Grease must stay in a small roller bearing for life, and dust and oil mist must stay out. This part closes one end and turns with the outer ring at up to 735 rpm. Heights are from the outer ring's shoulder, outward positive; the shoulder's bore is 29.1 mm. The ring's groove has a 31.5 mm floor from 0 to 1 mm, then a 45 degree wall that closes to a 31 mm mouth at 1.25 mm; its end face is at 1.75 mm. The fixed inner ring offers a ground 20.5 mm land from -0.2 mm to at least 1.55 mm. A steel stiffener, 0.2 mm thick, is built in: 23 mm bore, 29.2 mm outside, inner face at 0.7 mm and outer edge turned down to 0.2 mm. A cage inside, from 23.5 to 28 mm across, floats out to 0.6 mm. Drag may reach 14 N·mm. Make 100,000 a year for -10 to 80 °C.

Nitrile rubber stands grease and oil mist at these temperatures. It is compression moulded onto the steel, whose inner face stays bare to leave room for the cage.

The rim is 31.9 mm across, so the groove's floor squeezes its 1.35 mm of rubber by 0.2 mm, or 15%, and the seal turns with the ring. A 0.6 mm chamfer leads it through the mouth, where the squeeze is 33%. The groove's sloping wall then presses it onto the shoulder.

The sealing lip is 20.2 mm across, 0.15 mm a side under the land. It tapers from 0.4 to 0.25 mm, measured along the axis (about 0.33 to 0.2 mm square to its slope), so that it presses lightly; the drag is estimated at 8 N·mm and still to be tested. It leans outward, so pressure from outside seats it. A dust lip of 20.8 mm runs 0.15 mm clear of the land and adds no drag. The outer face stays 0.05 mm below the ring's.

The model, in FreeCAD:

```python
"""Seal. Z = 0 is the middle of the outer ring's width; the ring's shoulder is at GROOVE_Z, and +Z points outward."""

import math

import FreeCAD as App
import Part
from FreeCAD import Vector

WIDTH = 16.3
FACE = WIDTH / 2
GROOVE_D = 31.5
GROOVE_Z = 6.4
LAND_D = 20.5  # the seal lip slides here
SEAL_TOP = FACE - 0.05
SEAL_FACE_OD, SEAL_FACE_ID = 30.4, 22.5
DUST_D, DUST_Z = LAND_D + 0.3, SEAL_TOP - 0.2  # a dust lip, one step below the face, runs just clear of the land
RIM_D, RIM_W, LEAD_IN = GROOVE_D + 0.4, 0.9, 0.6  # drawn free; the groove's floor and outer wall both squeeze it
BULGE = 0.1  # that squeeze lifts the face's outer edge by this
LIP_D, LIP_Z, LIP_W = LAND_D - 0.3, 7, 0.25  # the sealing lip's tip, drawn free; the land bends it 0.15 outward
ROOT_D, ROOT_Z, ROOT_W, HEEL_D = 21.4, 6.5, 0.4, 22.8  # its root, and the heel that carries it
CORE_T, CORE_Z, CORE_EDGE_Z = 0.2, 7.1, 6.6  # steel core, its bare inner face and its turned edge
CORE_ID, CORE_OD, CORE_BEND = 23, 29.2, 0.4


def make_lines(*points):
    """Straight edges through (radius, z) points."""
    return Part.makePolygon([Vector(r, 0, z) for r, z in points]).Edges


def make_bend(radius):
    """A quarter arc around the centre of the core's bend."""
    r, z = CORE_OD / 2 - CORE_T - CORE_BEND, CORE_Z - CORE_BEND
    d = radius * math.sqrt(0.5)
    return Part.Arc(Vector(r, 0, z + radius), Vector(r + d, 0, z + d), Vector(r + radius, 0, z)).toShape()


def revolve_profile(edges):
    """Turn a closed profile around the Z axis."""
    return Part.Face(Part.Wire(edges)).revolve(Vector(0, 0, 0), Vector(0, 0, 1), 360)


def make_seal_core():
    """A flat ring whose edge is turned down to back the seal's rim."""
    return revolve_profile(
        make_lines(
            (CORE_ID / 2, CORE_Z),
            (CORE_OD / 2 - CORE_T - CORE_BEND, CORE_Z),
        )
        + [make_bend(CORE_BEND)]
        + make_lines(
            (CORE_OD / 2 - CORE_T, CORE_Z - CORE_BEND),
            (CORE_OD / 2 - CORE_T, CORE_EDGE_Z),
            (CORE_OD / 2, CORE_EDGE_Z),
            (CORE_OD / 2, CORE_Z - CORE_BEND),
        )
        + [make_bend(CORE_BEND + CORE_T)]
        + make_lines(
            (CORE_OD / 2 - CORE_T - CORE_BEND, CORE_Z + CORE_T),
            (CORE_ID / 2, CORE_Z + CORE_T),
            (CORE_ID / 2, CORE_Z),
        )
    )


seal = revolve_profile(
    make_lines(
        (LIP_D / 2, LIP_Z),
        (ROOT_D / 2, ROOT_Z),
        (HEEL_D / 2, ROOT_Z),
        (CORE_ID / 2, CORE_Z),
        (CORE_OD / 2 - CORE_T - CORE_BEND, CORE_Z),
    )
    + [make_bend(CORE_BEND)]
    + make_lines(
        (CORE_OD / 2 - CORE_T, CORE_Z - CORE_BEND),
        (CORE_OD / 2 - CORE_T, GROOVE_Z),
        (RIM_D / 2 - LEAD_IN, GROOVE_Z),
        (RIM_D / 2, GROOVE_Z + LEAD_IN),
        (RIM_D / 2, GROOVE_Z + RIM_W),
        (SEAL_FACE_OD / 2, SEAL_TOP - BULGE),
        (SEAL_FACE_ID / 2, SEAL_TOP),
        (SEAL_FACE_ID / 2, DUST_Z),
        (DUST_D / 2, DUST_Z),
        (DUST_D / 2, DUST_Z - LIP_W),
        (ROOT_D / 2, DUST_Z - ROOT_W),
        (ROOT_D / 2, ROOT_Z + ROOT_W),
        (LIP_D / 2, LIP_Z + LIP_W),
        (LIP_D / 2, LIP_Z),
    )
)
seal = seal.cut(make_seal_core()).removeSplitter()

result = seal
Part.show(result)
```
